Eight NiMH cells, each 14.2 mm across, 65.5 long and 33 g, power a small satellite. Design the holder that slides into its card cage from the front. Datum: the cage's axis, 14 mm below the bay's ceiling, x across, y to the rear, z up.

- The bay is 85 mm wide, with a ceiling at z = 14 and the card below reaching z = -17.4. The front cover lies at y = -46.5.
- Two side slots, 90 mm across their floors and 1.9 high, start at z = -6.5 and run to y = 37.1. Rubber cords in their roofs press down with about 110 N a side.
- Two fixed stays at y = 37.1 have holes for 2.2 mm tapping screws, at (-37.5, 6.5) and (37.5, -6.5).
- Cells are joined in series by welded strips 0.3 thick at both ends. Wires leave at the rear.
- Launch load 40 g, in vacuum afterwards.
- One holder a year.

Eight cells do not fit side by side in 85 mm, so they stand in two staggered rows, 9.6 mm apart across and 11 in height. Neighbours are then 14.6 mm apart, with 0.4 between them, and the housing is 27.6 mm high.

A housing that follows these curves is sintered in PA12 with the bores upright. The bores are 14.6 mm and run into each other. Above and below them the wall is 1 mm. The welded pack goes in from behind as one piece and is glued. No wall parts the cells' steel cans, which are their negative poles: bare, with 0.2 mm of play round each, two neighbours can close their gap of 0.4 and short a cell. So each cell is wrapped in one turn of 0.06 mm polyimide tape, its ends lapped, before the pack is welded. Two cells that touch then have 0.12 mm of tape between their cans, and at 14.3 mm, or 14.4 over the lap, each still fits its bore. The glue holds a cell by its tape: 13 N at 40 g, on the 1450 mm2 that face the housing's wall, is only 0.01 MPa. The front is closed by a 2.3 mm plate with two round openings.

Runners, 1.6 mm thick and 89.4 across, slide in the slots. At 40 g, about 0.3 kg pulls with 118 N, or 59 N a side. Spread over the 70 mm of runner that the housing carries, this bends its root at only a few MPa.

At the rear, two bosses with 1.7 mm pilots, 9.5 deep, meet the stays. Their screws stop the heavy holder from sliding forward. Between them the back is open for the wires.

The model, in FreeCAD:

```python
"""Battery card. Origin on the satellite's axis, midway between the two rows of cells."""

import FreeCAD as App
import Part
from FreeCAD import Vector

PLAY = 0.2  # between sintered pieces, and round the cells
BOND = 0.1  # from the runners' rear ends to the stays
PCB = 1.6
WEB = 1.6
SKIN = 2
BAY = 42.5
RUNNER = 72
CARD_W, CARD_FRONT, CARD_BACK = 89.4, -44.7, 37
CARD_D = CARD_BACK - CARD_FRONT
FRONT_T = 1.6
COVER_PILOT_D = 1.7
COVER_PILOT = 9.5
COVER_BOSS = 6
CELL_D = 14.2  # bare; a lapped turn of 0.06 polyimide tape insulates each can from its neighbours
CELL_STEP = 9.6
CELL_RISE = 11
CELL_Y = -43.5
BATTERY_H, BATTERY_BACK, BATTERY_MID, PEEP_D = 27.6, 25, 78.5, 13
CELLS = [((i - 3.5) * CELL_STEP, (i % 2 - 0.5) * CELL_RISE) for i in range(8)]
BATTERY_SCREWS = [(-37.5, 85), (37.5, RUNNER)]
TAB_T = 0.3
RUNG = 4.5
BACKWARD = Vector(0, 1, 0)


def span(x0, x1, y0, y1, z0, z1):
    """A box between two opposite corners."""
    return Part.makeBox(x1 - x0, y1 - y0, z1 - z0, Vector(x0, y0, z0))


def cell_pocket(y, depth):
    """The room for all the cells, from y backwards."""
    r = CELL_D / 2 + PLAY
    end_x, end_z = CELLS[-1]
    half = []
    at = Vector(-end_x, y, end_z)
    for x, z in CELLS[1::2]:  # upper row; the last cell also rounds the end
        start = Vector(x - r, y, z)
        end = Vector(x + r, y, z) if x < end_x else Vector(x, y, z - r)
        half.append(Part.LineSegment(at, start).toShape())
        half.append(Part.Arc(start, Vector(x, y, z + r), end).toShape())
        at = end
    half.append(Part.LineSegment(at, Vector(end_x, y, -end_z)).toShape())
    other = [e.rotated(Vector(0, 0, 0), BACKWARD, 180) for e in half]
    return Part.Face(Part.Wire(half + other)).extrude(BACKWARD * depth)


face = CARD_FRONT - FRONT_T
pocket_y = CELL_Y - TAB_T - PLAY
half_w = BAY - PLAY

plate = span(-half_w, half_w, face, pocket_y, -BATTERY_H / 2, BATTERY_H / 2)
core_h = CELL_RISE + 2 * RUNG
core = span(-half_w, half_w, face, BATTERY_BACK, -core_h / 2, core_h / 2)
core = core.multiFuse([
    Part.makeCylinder(BATTERY_H / 2 - CELL_RISE / 2, BATTERY_BACK - face, Vector(x, face, z), BACKWARD)
    for x, z in CELLS
]).removeSplitter()
holder = plate.fuse(core).removeSplitter()

# runners in the cage's slots
runner_z = RUNNER - BATTERY_MID
holder = holder.fuse(span(-CARD_W / 2, CARD_W / 2, CARD_FRONT, CARD_BACK, runner_z, runner_z + PCB)).removeSplitter()
holder = holder.cut(span(-BAY + 2 * SKIN, BAY - 2 * SKIN, BATTERY_BACK, CARD_BACK, -BATTERY_H / 2, BATTERY_H / 2))

# bosses of its screws
boss_end = CARD_BACK + BOND
for x, h in BATTERY_SCREWS:
    z = h - BATTERY_MID
    boss = Part.makeCylinder(COVER_BOSS / 2, boss_end - BATTERY_BACK, Vector(x, BATTERY_BACK, z), BACKWARD)
    pilot = Part.makeCylinder(COVER_PILOT_D / 2, COVER_PILOT, Vector(x, boss_end - COVER_PILOT, z), BACKWARD)
    holder = holder.fuse(boss).removeSplitter().cut(pilot)

holder = holder.cut(cell_pocket(pocket_y, CARD_D))

for x in (CELLS[-1][0] - 2, CELLS[-1][0] - 2 - PEEP_D - WEB):
    holder = holder.cut(Part.makeCylinder(PEEP_D / 2, 2 * FRONT_T, Vector(x, face, 0), BACKWARD))

result = holder.removeSplitter()
Part.show(result)
```
